A 5 V linear regulator in a rover's electronics box turns about 1.4 W into heat (7 V at 0.2 A), and its tab should stay below 100 °C in 35 °C air. The regulator sits inside the 1.2 mm aluminium rear wall; the part wanted sits outside, opposite it, and is drawn against the wall by the regulator's M3 screw, which reaches 6.1 mm beyond the wall's outer face. Seen from that screw, the wall's bend begins 7 mm to one side and another cooler begins 18 mm above, while 45 mm are free to the rear; one piece a year, used outdoors in dry, dusty air.

With little width beside the bend, the cooling surface has to come from depth. The block is 10 mm wide, 15 mm high and stands 37 mm out from the wall. One 3.4 mm slot splits its outer 26 mm into two fins 3.3 mm thick. The slot runs upright, so warm air can rise through it and grit falls out.

The surface comes to about 2,600 mm². At 10 W/m²K, 1.4 W heats it by some 54 K, to about 89 °C in 35 °C air. The wall spreads part of the heat as well; the tab's temperature is to be measured.

The base is 11 mm thick because the screw enters on the slot's centre line: the tap drill goes 8.1 mm deep and stops 2.9 mm short of the slot. Milled 6061 conducts well and takes the thread. Black anodising helps it radiate.

The part in OpenSCAD (millimetres):

```openscad
// Lower heat sink.

$fn = 96;
eps = 0.01;

TAP_DRILL = 2.5;  // M3
PITCH = 0.5;      // M3
SINK_THREAD = 6.1;
SINK_L = 37;
SINK_BASE = 11;
SINK_SLOT = 3.4;
width = 10;
height = 15;

// Tapped hole that runs in from the face at x = 0, along -x.
// The full thread and the tap drill go deeper than the screw enters.
module tapped(m, engaged) {
    thread = engaged + 2 * PITCH;
    drill = engaged + 4 * PITCH;
    translate([eps, 0, 0])
        rotate([0, -90, 0]) {
            cylinder(d = m, h = thread + eps);
            cylinder(d = TAP_DRILL, h = drill + eps);
        }
}

module sink_outline() {
    difference() {
        translate([-SINK_L, -width / 2])
            square([SINK_L, width]);
        translate([-SINK_L - eps, -SINK_SLOT / 2])
            square([SINK_L - SINK_BASE + eps, SINK_SLOT]);
    }
}

difference() {
    linear_extrude(height = height, center = true)
        sink_outline();
    tapped(3, SINK_THREAD);
}
```
